This panel closes the rear of a 310 x 620 mm steel enclosure and hangs it on the wall. Datum: the centre of the panel.

- Side and bottom walls have 16 mm flanges in front of it; the roof's flange, 0.76 thick, laps behind it.
- Rivets of 3.2 mm, heads 1.1 high: eight a side at x ±146, 60 pitch; three each at top and bottom, at x 0 and ±70, y ±301.
- Ten brackets are spot-welded to its front at x ±100, y ±65, ±195 and +284.5. Each covers 22 mm above and below that point and x 81 to 136, and has two 4.1 mm locating holes, 17 above and below.
- Devices cover y -240 to +240; a terminal carrier starts at y 273.
- It hangs on 6 mm screws in uneven plaster and carries about 140 N, plus 50 N pushes on the brackets.

Yearly need: 10,000.

The panel is a flat 306 x 616 mm blank of 0.76 mm DC01, 2 mm inside the box's outline all round. A turret press makes the rivet holes, locating pegs and wall pads in one clamping, so they keep their places relative to each other.

The rivet heads must not touch the wall. Over the roof's flange they stand 0.76 + 1.1 = 1.9 mm proud, so I raise a 2.5 mm pad round each wall screw. The pads are 18 mm across where they bear and 23 at the base, with 7 mm holes.

The upper two are at x ±120, y 250. There the screw can be reached between devices and carrier, and the pad just fits between the brackets' feet, which leave y 217 to 262.5 free. The lower two are at y -270, below the devices.

Twenty half-sheared pegs, 4 mm across and 0.4 high, locate the brackets for welding. The panel is powder coated with the body.

CAD program (CadQuery, mm):

```python
"""Back."""

import cadquery as cq

WIDTH = 310
HEIGHT = 620
T = 0.76
PAD_D, PAD_H = 18, 2.5  # round the wall screws, to keep the rivets off the wall
RIVET_HOLE = 3.4
RIVET_INSET = 9
RIVET_PITCH = 60
RIVETS_A_SIDE = 8
SIDE_RIVETS = [(n - (RIVETS_A_SIDE - 1) / 2) * RIVET_PITCH for n in range(RIVETS_A_SIDE)]
END_RIVETS = (-70, 0, 70)
BACK_W, BACK_H = WIDTH - 4, HEIGHT - 4
WALL_HOLE, WALL_HOLE_X, WALL_HOLE_ZS = 7, 120, (-270, 250)  # the upper two between the top row and the carrier
ROWS, ROW_PITCH = 4, 130
DEVICE_H = 90
SLOT_PITCH = 25
SUPPORT_X = 4 * SLOT_PITCH
PEG_D = 4
PEG_H = 0.4
PEG_PITCH = 34
BAR_W, WIRING_ROOM = 9, ROW_PITCH - DEVICE_H  # under the bars there is as much room as between two rows
RIVETS = [(s * (WIDTH / 2 - RIVET_INSET), y) for s in (-1, 1) for y in SIDE_RIVETS]
RIVETS += [(x, s * (HEIGHT / 2 - RIVET_INSET)) for s in (-1, 1) for x in END_RIVETS]
ROW_OFFSETS = [(row - (ROWS - 1) / 2) * ROW_PITCH for row in range(ROWS)]
CARRIER_OFFSET = ROW_OFFSETS[-1] + DEVICE_H / 2 + WIRING_ROOM + BAR_W / 2
STRIPS = ROW_OFFSETS + [CARRIER_OFFSET]
PEGS = [(x, offset + s * PEG_PITCH / 2) for offset in STRIPS for x in (-SUPPORT_X, SUPPORT_X) for s in (-1, 1)]
WALL_HOLES = [(s * WALL_HOLE_X, z) for s in (-1, 1) for z in WALL_HOLE_ZS]

back = cq.Workplane("XY").rect(BACK_W, BACK_H).pushPoints(RIVETS).circle(RIVET_HOLE / 2).extrude(T)

cone = cq.Solid.makeCone(PAD_D / 2, PAD_D / 2 + PAD_H, PAD_H, cq.Vector(0, 0, -PAD_H))
pads = cq.Workplane("XY").pushPoints(WALL_HOLES).eachpoint(lambda loc: cone.moved(loc), True)
back = back.union(pads).cut(pads.translate((0, 0, T)))
back = (
    back.copyWorkplane(cq.Workplane("XY", origin=(0, 0, T)))
    .pushPoints(WALL_HOLES)
    .hole(WALL_HOLE)
)

pegs = cq.Workplane("XY").pushPoints(PEGS).circle(PEG_D / 2)
back = back.union(pegs.extrude(T + PEG_H))
dents = cq.Workplane("XY").pushPoints(PEGS).circle(PEG_D / 2).extrude(PEG_H)
back = back.cut(dents)

result = back
```
